Two pillars hold up the rear of a delivery robot's tower; 3,000 are needed a year. Each stands on a steel deck, which offers two 5.5 mm holes 28 mm apart, fore and aft, for M5 screws from below. Measured from the deck, two shelves and a top plate press against its inner face at 49, 329 and 678 mm, each pulled up by one M4 screw on the pillar's centreline that enters from outside. Each shelf may put 75 N on a pillar. Between the shelf edges and the ribs of the outer panel there are 33 mm. Cables climb the rear face and need a flat strip at least 12.5 mm wide for stick-on mounts.

All three levels need the same section, so an extrusion sawn to 686 mm does the job with only drilling and tapping to add. In 6063-T6 it is light, and needs no coating indoors.

The outline is 20 × 40 mm with 2.5 mm walls. A plain hollow tube would be squeezed by the M4 cross screws, so a solid web 7 mm thick runs up the middle, and the 4.5 mm holes pass through it. The screw clamps on solid metal.

Two ports, 28 mm apart, are part of the section. At the foot they are tapped M5, 15 mm deep, so no bracket or weld is needed to stand the pillar on the deck. The 20 mm rear face takes the cable mounts. The 75 N loads are slight for this section; the screws and their seats decided its shape.

CAD program (CadQuery, mm):

```python
"""Rear pillar. An aluminium extrusion with two screw ports, and a web for the cross screws."""

import cadquery as cq

SIDES = (1, -1)
LEVEL_SCREW_Z = (304, 584, 933)
CHASSIS_T = 4
CASTER_H = 95
LEDGE_TOP = CASTER_H + CHASSIS_T
POST_H = 79
SHORT_POST_H = 69
TRAY_Z, TRAY_T = LEDGE_TOP + SHORT_POST_H, 4
TRAY_TOP = TRAY_Z + TRAY_T
DECK_Z, DECK_T = TRAY_TOP + POST_H, 4
DECK_TOP = DECK_Z + DECK_T
PILLAR = (20, 40)
PILLAR_PORT = 14
PILLAR_WEB = 7
PILLAR_L = 686


def rounded_bars(width, height, radius, at=((0, 0),)):
    """Full-length bars with rounded corners."""
    return (
        cq.Workplane("XY")
        .pushPoints(at)
        .rect(width, height)
        .extrude(PILLAR_L)
        .edges("|Z")
        .fillet(radius)
    )


chamber_y = (PILLAR[1] - 5 + PILLAR_WEB) / 4
chambers = rounded_bars(
    PILLAR[0] - 5, (PILLAR[1] - 5 - PILLAR_WEB) / 2, 1, [(0, s * chamber_y) for s in SIDES]
)
ports = rounded_bars(9, 10, 3, [(0, s * (PILLAR_PORT + 1)) for s in SIDES])

cross_holes = (
    cq.Workplane("YZ")
    .pushPoints([(0, z - DECK_TOP) for z in LEVEL_SCREW_Z])
    .circle(4.5 / 2)
    .extrude(15, both=True)
)

pillar = (
    rounded_bars(*PILLAR, 1.5)
    .cut(chambers.cut(ports))
    .faces("<Z")
    .workplane(origin=(0, 0, 0))
    .pushPoints([(0, s * PILLAR_PORT) for s in SIDES])
    .cboreHole(2 * 2.1, 5, 15)
    .cut(cross_holes)
)

result = pillar
```
